The nose camera of a toy drone sits in a small two-part housing that the pilot tilts by hand. This is the rear part.

Datum: centre of the tilt axis, which is x; the lens looks along +z; mm.

- Front part: meets at z 0. It has two spigots, 3 across and 0.5 long, at x ±8.8, each bored for a 1.4 mm screw with a 2.7 head, driven from behind.
- Bearings: the aircraft holds a 4.5 mm round trunnion at each end, out to x ±14.7. Front and rear parts each form half.
- Friction: an O-ring, 3 bore and 1 cord, sits on each trunnion at x ±13.1.
- Room between the aircraft's cheeks: 23.6 wide, 7.8 radius about the axis.
- A ribbon 12.5 wide leaves straight backward.
- Made 200,000 times a year.

Parting the housing through the tilt axis makes each trunnion a half-round with its ring groove open to the joint, so the part leaves a plain two-part mould without slides. It is ABS, with a 1.1 mm wall.

The body is half a drum of 7.4 mm radius and 23 mm width. That leaves 0.3 mm at each cheek and 0.4 mm about the axis, and it keeps its gap at every tilt.

Two 5.1 mm bosses meet the front part. Recesses of 3.1 mm take its spigots, which line up the trunnion halves. From behind, the screw heads sink into holes that end 1.5 mm from the joint.

A slot of 12.8 × 1.8 mm lets the ribbon's wide end through, so the camera can be connected after the housing is closed. It runs on to the joint at its full width, because the bosses alone would stand only 12.4 to 12.5 mm apart, and the 12.5 mm ribbon would rub on them. This takes about 0.2 mm off the side of each boss, gives the ribbon 0.15 mm on either side, and leaves 0.8 mm of wall beside the screw heads' holes.

The part in CadQuery (millimetres):

```python
"""Camera back."""

import math
import cadquery as cq

DRAFT = math.tan(math.radians(1))
FINE_DRAFT = math.tan(math.radians(0.6))  # ribs, bosses and bores
LEAD_IN = 0.3
CLEAR = 1.6
HEAD_ROOM = 3.1
DRUM_R, DRUM_W, DRUM_WALL = 7.4, 11.5, 1.1  # half width
TRUNNION, TRUNNION_END, RING_X = 4.5, 14.7, 13.1
RING_BORE, RING_CORD = 3, 1
DRUM_SCREW_X, DRUM_SCREW_Z, DRUM_SPIGOT, DRUM_SPIGOT_L = 8.8, -1.5, 3, 0.5
RIBBON_WAYS = (24, 8)
RIBBON_PITCH = 0.5


def turned(*profile, at=(0, 0)):
    """An upright round body from the points (radius, z) of its side."""
    return (
        cq.Workplane("XZ")
        .polyline([(0, profile[0][1]), *profile, (0, profile[-1][1])])
        .close()
        .revolve(360, (0, 0), (0, 1))
        .translate((*at, 0))
    )


def boss(d, tip, root, at=(0, 0)):
    """A boss, d across at its tip and thickening toward its root."""
    return turned((d / 2, tip), (d / 2 + FINE_DRAFT * abs(root - tip), root), at=at)


def bore(d, mouth, floor, at=(0, 0), lead=LEAD_IN):
    """A moulded hole, d across at its floor, with a lead-in at its mouth."""
    way, wide = math.copysign(1, floor - mouth), d / 2 + FINE_DRAFT * abs(floor - mouth)
    return turned((wide + lead + 0.01, mouth - way * 0.01), (wide, mouth + way * lead), (d / 2, floor), at=at)


def both_sides(shape):
    return shape.mirror("YZ", union=True)


def drum(side, inset=0):
    """The half of the camera's drum at +z or -z. With an inset it is a room, and reaches past the joint."""
    w = DRUM_W - inset
    end = w - DRAFT * (9 + inset)
    body = cq.Workplane("YZ").circle(DRUM_R - inset).extrude(DRUM_W + 1, both=True)
    half = (
        cq.Workplane("XZ")
        .polyline([(-w, -side * inset), (w, -side * inset), (end, side * 9), (-end, side * 9)])
        .close()
        .extrude(9, both=True)
    )
    return body.intersect(half)


def trunnions(side):
    """Half of both trunnions, each with the groove of its friction ring."""
    r, root, w = TRUNNION / 2, RING_BORE / 2, 0.62 * RING_CORD
    groove = [(RING_X - w, r), (RING_X - w, root), (RING_X + w, root), (RING_X + w, r)]
    trunnion = (
        cq.Workplane("XY")
        .polyline([
            (DRUM_W - 0.6, 0),
            (DRUM_W - 0.6, r),
            *groove,
            (TRUNNION_END - LEAD_IN, r),
            (TRUNNION_END, r - LEAD_IN),
            (TRUNNION_END, 0),
        ])
        .close()
        .revolve(360, (0, 0), (1, 0))
    )
    return both_sides(trunnion.intersect(cq.Workplane("XY").rect(40, 10).extrude(side * 5)))


def drum_bosses(side, d):
    return both_sides(boss(d, 0, side * 9, (DRUM_SCREW_X, 0)).intersect(drum(side, DRUM_WALL / 2)))


def drum_counterbores():
    return both_sides(boss(HEAD_ROOM, DRUM_SCREW_Z, -DRUM_R - 1, (DRUM_SCREW_X, 0)))


ribbon = (RIBBON_WAYS[0] + 1) * RIBBON_PITCH / 2 + 0.15
ribbon_slot = (
    cq.Workplane("XY", origin=(0, 0, 1))
    .rect(2 * ribbon, 1.8)
    .extrude(-(DRUM_R + 2))
    .edges("|Z")
    .fillet(0.5)
)
screw_holes = (
    cq.Workplane("XY")
    .pushPoints([(-DRUM_SCREW_X, 0), (DRUM_SCREW_X, 0)])
    .circle(CLEAR / 2)
    .extrude(-DRUM_R)
)

back = (
    drum(-1)
    .union(trunnions(-1))
    .cut(drum(-1, DRUM_WALL))
    .union(drum_bosses(-1, HEAD_ROOM + 2))
    .cut(both_sides(bore(DRUM_SPIGOT + 0.1, 0, -DRUM_SPIGOT_L, (DRUM_SCREW_X, 0), 0.15)))
    .cut(screw_holes)
    .cut(drum_counterbores())
    .cut(ribbon_slot)  # passes the ribbon's wide end, and clears the bosses' sides up to the joint
)

result = back
```
